- Job: the contact between a toy drone's plastic leg and the floor. It should grip, spare the furniture and soften landings.
- Datum: the ground, z up, on the leg's axis.
- The leg ends at z 1.3 in a ring 5.0 mm across its flat. Its socket is 4.3 mm wide at the mouth, then 4.0 mm from z 1.6 to 4.3, and narrows slightly above.
- Landing load: up to 78 N on one foot.
- It must stay in when the drone is dragged over carpet, and go in by hand.
- Quantity: 400,000 a year.

Rubber gives the grip and the cushioning, and it can also hold itself in the socket, so no glue is needed. The foot is pressed in a mould that parts at its shoulder.

The stem is 4.2 mm across in a 4.0 mm socket, a squeeze of 0.1 mm a side over 2.3 mm of its length. A 0.4 mm chamfer brings its tip down to 3.4 mm, which enters the 4.3 mm mouth easily.

The pad is 5.2 mm across and 1.3 mm thick, so it covers the whole flat end of the leg and no plastic touches the floor. Its lower edge is rounded by 0.5 mm, so that it slides over carpet loops.

CAD program (build123d, mm):

```python
"""Foot."""

from build123d import *

ANKLE_Z = 1.3
FOOT_D = 5.2
FOOT_STEM_D = 4.2
FOOT_STEM_L = 3
LOW = (Align.CENTER, Align.CENTER, Align.MIN)


def up(z):
    return Plane.XY.offset(z)


with BuildPart() as foot:
    Cylinder(FOOT_D / 2, ANKLE_Z, align=LOW)
    fillet(foot.edges().group_by(Axis.Z)[0], 0.5)
    with Locations(up(ANKLE_Z)):
        Cylinder(FOOT_STEM_D / 2, FOOT_STEM_L, align=LOW)
    chamfer(foot.edges().group_by(Axis.Z)[-1], 0.4)

result = foot.part
```
